A cargo trike's front fork must stop at 40° to either side, and this part is the fixed stop for both directions. It hangs in a 16 mm hole through a welded steel head plate, 6.35 mm thick, with its axis 64 mm behind the fork's steering axis; the fork's crown, whose straight rear edge will be cut to suit the part, sweeps past between 13 and 25.7 mm below the plate's underside. The steering can be forced against it with 80 N m, it lives in road spray under paint, and 50 are needed a year.

At 40° the crown's straight edge pushes with a lever of 64 sin 40° = 41 mm, so 80 N m becomes 1,950 N. That acts at mid-crown, 19.4 mm below the plate, and bends the pin with 37.7 N m.

A plain round bar suits both directions, because the edge meets it in the same way from left and right. At 15.875 mm diameter its section modulus is 393 mm³, so the stress is 96 MPa. Mild steel S235 is enough, and it welds readily to the plate.

The length is 32.05 mm: flush with the plate's top and with the crown's underside, so the crown's full thickness bears on it. Bright bar is round and true as bought, so sawing to length is the only operation. The pin is painted with the frame.

The part in FreeCAD (millimetres):

```python
"""Stop pin, drawn upward from its lower end, which is level with the crown's underside."""

import FreeCAD as App
import Part
from FreeCAD import Vector

PLATE_14 = 6.35
PLATE_12 = 12.7
CROWN_Z = 260
STOP_D = 15.875
CROWN_TOP = CROWN_Z + PLATE_12
STEM_COLLAR = (50, 3)
HOUSING_Z = CROWN_TOP + STEM_COLLAR[1]
HOUSING_FLANGE_H = 10
HEAD_PLATE_Z = HOUSING_Z + HOUSING_FLANGE_H
STOP_L = HEAD_PLATE_Z + PLATE_14 - CROWN_Z

pin = Part.makeCylinder(STOP_D / 2, STOP_L)

result = pin
Part.show(result)
```
